Background: rubber flaps close the intake and the drains of a pool robot. Each flap is held along one edge, and this part does the holding.
- Flap: silicone, 1 mm thick, 96 mm long, with three 5.8 mm holes at the middle and 36 mm either side. Its edge lies 6 mm behind the hole line.
- In front, the flap must be free to bend from 5 mm past the hole line.
- Underneath is flat plastic with pilot holes for 2.9 mm thread-forming screws; their heads are 5.5 mm across. At the drains it is a broad face, at the intake only a rib 1.6 mm wide that joins three bosses 6.2 mm across, one round each pilot hole.
- Silicone creeps, so the screws must be able to go tight without crushing it; a squeeze of about a tenth is right.
- Two of the three sit under the robot, where 8 mm of height is free, screw heads included.
- Sun and chlorinated water. 180,000 a year.

If the screws clamped the silicone directly, their grip would fade as it creeps. So the bar carries three collars that pass through the flap's holes and land on the face below. The screws pull plastic on plastic, and the collars' height alone sets the squeeze: 0.88 mm under a 1 mm sheet, or 12%. That is the squeeze at the screws. Between them the silicone, at about 2 MPa, would push on the 9 mm wide bar with 2.2 N/mm and bow it 0.37 mm over the 36 mm pitch, three times the 0.12 mm of squeeze. So midway between the screws of the drain flaps the squeeze falls to a percent or two; the flap is still trapped there, and the collars keep it from pulling out. But that misses the tenth asked for, so the bar must become stiffer: it needs two ribs on its outer face, along the long edges, 1.5 mm thick and 4 mm high, with the screw heads between them. They make it nine times as stiff in bending. Even the full 2.2 N/mm would then bow it only 0.06 mm, shear included, and since the push eases as the bar bows, 7 to 8% is left midway and about a tenth on the whole. With the ribs it would take 7.4 mm of the 8 mm.

The collars are 5.5 mm across, with 0.3 mm of play in the flap's holes. A 3.2 mm screw hole leaves them about 1.1 mm of wall.

The bar itself is 9 mm wide, so it ends 4.5 mm past the hole line and leaves the flap free from there. It is 94 mm long, 1 mm short of the flap at each end, and 2.5 mm thick. With collars and screw heads it takes 5.8 mm of the 8 mm. I mould it in ASA for the sun.

The part in OpenSCAD (millimetres):

```openscad
// Flap bar.

$fn = 96;

WALL = 2.5;
DRAFT = 1;
CLEAR_D = 3.2;
FLAP_T = 1;
FLAP_W = 96;
FLAP_EDGE = 4.5;
FLAP_HOLE_D = 5.8;
FLAP_SCREWS_Y = [-36, 0, 36];
FLAP_SQUEEZE = 0.12;
CORNER_R = 2;
eps = 0.01;

// A boss or core pin along z, of diameter d at its tip.
module peg(x, y, root, tip, d, draft) {
    length = abs(tip - root);
    translate([x, y, root])
        rotate([tip < root ? 180 : 0, 0, 0])
            cylinder(h = length, r1 = d / 2 + length * tan(draft), r2 = d / 2);
}

module bar() {
    difference() {
        union() {
            linear_extrude(WALL)
                offset(r = CORNER_R)
                    square([2 * (FLAP_EDGE - CORNER_R), FLAP_W - 2 - 2 * CORNER_R], center = true);
            // the screws clamp through these collars, which set the flap's squeeze
            for (y = FLAP_SCREWS_Y)
                peg(0, y, eps, FLAP_SQUEEZE - FLAP_T, FLAP_HOLE_D - 0.3, DRAFT);
        }
        // screw holes, CLEAR_D wide at the top face
        for (y = FLAP_SCREWS_Y)
            peg(0, y, -FLAP_T, WALL + eps, CLEAR_D - 2 * eps * tan(DRAFT), DRAFT);
    }
}

bar();
```
